The frame is the backbone of a reaching arm in a vial tray, 3,000 a year. With the arm fully out, x counts from the turning axis, y from the arm's middle and z from its underside: two 5 mm rods at y ±8, z 6 carry the frame and slide 123 mm inward through fixed bushes whose outer ends lie at x -10 and 50; a gear rack hangs under z 25 along y 10; a flat cable rolls in a loop along y -9.2, x 16 to 106, from a board at z 14.6 up to the frame, 25 mm high; a size 8 lift motor (15 mm pilot, screws 16 mm square) stands on z 58 at (197.5, 3.5), with two guide pins on 3 mm stubs at (184, ±10); and lift wires rise from z 22 at the front, near y 0. Two circuit boards are held by two M2 screws each: one lies under z 25, with screws at (133.5, 3.7) and (140.5, 3.7), and one stands upright at x 177, with screws at y ±5.8, z 40. Cover shells, 30 mm wide inside, clamp the frame at (x, z) = (-17.5, 23) and (154, 34.5) and may pass on 10 N pressed down at x 211.5.

Rods, rack, motor and pins must all line up, so one die casting in A380 holds them, and its bores are cut in one jig. It is 28 mm wide, to fit the shells.

Two legs, 3.5 mm thick, take the rods. Their inner faces are 183 mm apart, the bushes' 60 mm plus the stroke, so the legs are also the end stops. One rod hole is 5.0 mm and the other 5.1, so the pair cannot bind. A 3 mm beam joins the legs at z 25 and carries the rack. It rises into a hood with its roof at z 40 for the cable's loop.

At the front the wall climbs to a 3 mm shelf for the motor. Bosses on the shelf give the pin stubs 9 mm of grip, and a gap in the front leg passes the wires. Two upright webs on the middle plane take the shells' screws. The 10 N load bends the beam with about 250 N·mm at x 154, some 6 MPa. Faces along the pull have 1.5° draft or more.

The part in CadQuery (millimetres):

```python
"""Arm frame."""

import math
import cadquery as cq

SHUT_OFF = 3
ARM_REAR = -24
ARM_TIP = 211.5
TOWER_H = 90.5
SHELL_SCREWS = [(-17.5, 23), (154, 34.5), (182.5, 70)]
DOWEL_D = 3
CAST_DRAFT = 1.5
REACH = 123
ROD_Y, ROD_Z, ROD_D, BUSH_D, BUSH_L, BUSHES_X = 8, 6, 5, 8, 8, (-10, 42)
RACK_SCREWS = [(x, 10) for x in (26, 85, 144)]
RACK_DOWELS = [(x, 10) for x in (33, 92, 137)]
LEG_T, LEG_TIP, BEAM_Z, BEAM_TOP, SHELF_Z, SHELF_TOP, FRAME_Y, EYE_Y = 3.5, 1.5, 25, 28, 55, 58, 14, 1.7
REAR_STOP, FRONT_STOP, STOP_Z = BUSHES_X[0], BUSHES_X[1] + BUSH_L + REACH, ROD_Z + BUSH_D / 2
ROD_HOLES = [(-ROD_Y, ROD_D), (ROD_Y, ROD_D + 0.1)]  # one rod floats, so that the pair cannot bind
LEAD_X = 197.5
LEAD_Y = 3.5
PIN_X = 184
PIN_Y = 10
NEMA8 = (20.3, 28, 16)
LIFT_PILOT_D = 15
PILOT_PLAY = 0.05
STUB_D = 3
STUB_L = 9
FLEX_Y = -9.2
HOOD_X = (16, 106)
HOOD_Z = 40
ARM_SCREWS = [(133.5, 3.7), (140.5, 3.7)]
LIFT_SCREWS = [(-5.8, 10), (5.8, 10)]
LIFT_BOARD_Z = 30


def tan(degrees):
    return math.tan(math.radians(degrees))


def peg(d, height, draft=1):
    """A round post on z = 0 that narrows toward its free end."""
    return cq.Workplane(obj=cq.Solid.makeCone(d / 2, d / 2 - height * tan(draft), height))


def block(x0, x1, half_y, z, height, draft=1):
    """A drafted block on the x axis, rooted at z; a negative height hangs down."""
    root = cq.Plane(origin=((x0 + x1) / 2, 0, z), xDir=(1, 0, 0), normal=(0, 0, height))
    return cq.Workplane(root).rect(x1 - x0, 2 * half_y).extrude(abs(height), taper=draft)


def prism(half, *points):
    """An outline on the XZ plane, extruded to both sides."""
    return cq.Workplane("XZ", origin=(0, half, 0)).polyline(points).close().extrude(2 * half)


def square(pitch):
    return [(i * pitch / 2, j * pitch / 2) for i in (-1, 1) for j in (-1, 1)]


def lean(x, z, way=1):
    """A point at height z on a drafted face that passes x at the top of the bushes."""
    return x + way * (z - STOP_Z) * tan(CAST_DRAFT), z


def frame_eyes():
    """The two upright webs that the shells' bosses clamp."""
    (x1, _), (x2, _) = SHELL_SCREWS[:2]
    return [block(x1 - 3.4, REAR_STOP - 2, EYE_Y, BEAM_TOP, -10, CAST_DRAFT), block(x2 - 5.5, x2 + 5.5, EYE_Y, BEAM_TOP, 11, CAST_DRAFT)]


REAR_FACE, FRONT_FACE = REAR_STOP - LEG_T, FRONT_STOP + LEG_T
WALL_FACE = cq.Plane(origin=(lean(FRONT_FACE, LIFT_BOARD_Z)[0], 0, LIFT_BOARD_Z), xDir=(0, 1, 0), normal=(1, 0, -tan(CAST_DRAFT)))
PINS = [(PIN_X, PIN_Y), (PIN_X, -PIN_Y)]


def wall_back(z):
    """A point at height z on the back of the shelf's wall, along which the die's parting steps up."""
    return lean(FRONT_STOP, SHELF_TOP)[0] - (SHELF_TOP - z) * tan(SHUT_OFF), z


def hood(wall):
    """The room for the flat cable's loop, open below and toward -y; with a wall, its outside."""
    (rear, front), top, foot = HOOD_X, HOOD_Z + wall, BEAM_Z + wall
    side = prism(100, (rear - 4 - 0.8 * wall, foot), (front + 18 + 0.4 * wall, foot), (front + 0.4 * wall, top), (rear - 0.8 * wall, top))
    return side.intersect(block(0, FRONT_STOP, 50, foot, top - foot, CAST_DRAFT).translate((0, wall - 52.2, 0)))


def frame_casting():
    nose = LEAD_X + 10.4
    body = prism(FRAME_Y, lean(REAR_FACE, LEG_TIP, -1), lean(REAR_STOP, LEG_TIP), lean(REAR_STOP, BEAM_Z), lean(FRONT_STOP, BEAM_Z, -1),
                 lean(FRONT_STOP, LEG_TIP, -1), lean(FRONT_FACE, LEG_TIP), lean(FRONT_FACE, SHELF_Z), (nose, SHELF_Z), (nose + 0.1, SHELF_TOP),
                 wall_back(SHELF_TOP), wall_back(BEAM_TOP), lean(REAR_FACE, BEAM_TOP, -1))
    body = body.edges("|Y").filter(lambda e: round(e.Center().z, 3) in (BEAM_Z, SHELF_Z) and e.Center().x < LEAD_X).fillet(0.8)
    body = body.union(hood(BEAM_TOP - BEAM_Z))
    body = body.intersect(block(ARM_REAR, ARM_TIP, FRAME_Y, SHELF_TOP, -SHELF_TOP, CAST_DRAFT))
    for web in [*frame_eyes(), block(REAR_STOP - 2, SHELL_SCREWS[1][0], EYE_Y, BEAM_TOP, 5, CAST_DRAFT)]:
        body = body.union(web)
    body = body.edges("|X").filter(lambda e: abs(e.Center().y) < 2 and abs(e.Center().z - BEAM_TOP) < 0.1 and e.Length() > 15).fillet(0.6)
    body = body.cut(hood(0))
    body = body.edges().filter(lambda e: abs(e.Center().z - HOOD_Z) < 0.01 and e.Center().y > FLEX_Y and e.Center().x < HOOD_X[1] + 1).fillet(1.5)
    # the gap between the front legs passes the lift's wires
    body = body.cut(block(FRONT_STOP - 12.5, FRONT_FACE + 4, 3.8, LEG_TIP, 44, CAST_DRAFT))
    for x, y in PINS:
        body = body.union(peg(6.4, SHELF_Z + STUB_L - SHELF_TOP, CAST_DRAFT).translate((x, y, SHELF_TOP)))
    return body.cut(peg(LIFT_PILOT_D - 0.5, SHELF_TOP - SHELF_Z, 3).translate((LEAD_X, LEAD_Y, SHELF_Z)))


frame = frame_casting()
for y, d in ROD_HOLES:
    frame = frame.cut(cq.Workplane("YZ", origin=(ARM_REAR, 0, 0)).moveTo(y, ROD_Z).circle(d / 2).extrude(ARM_TIP - ARM_REAR))
frame = frame.cut(cq.Workplane("XZ", origin=(0, FRAME_Y, 0)).pushPoints(SHELL_SCREWS[:2]).circle(1.6).extrude(2 * FRAME_Y))
for places, d in ((RACK_SCREWS, 2.4), (RACK_DOWELS, DOWEL_D), (ARM_SCREWS, 2), (PINS, STUB_D), ([(LEAD_X, LEAD_Y)], LIFT_PILOT_D + PILOT_PLAY),
                  ([(LEAD_X + x, LEAD_Y + y) for x, y in square(NEMA8[2])], 2.2)):
    frame = frame.cut(cq.Workplane("XY").pushPoints(places).circle(d / 2).extrude(TOWER_H))
frame = frame.cut(cq.Workplane(WALL_FACE).workplane(offset=-5).pushPoints(LIFT_SCREWS).circle(1).extrude(10))

result = frame
```
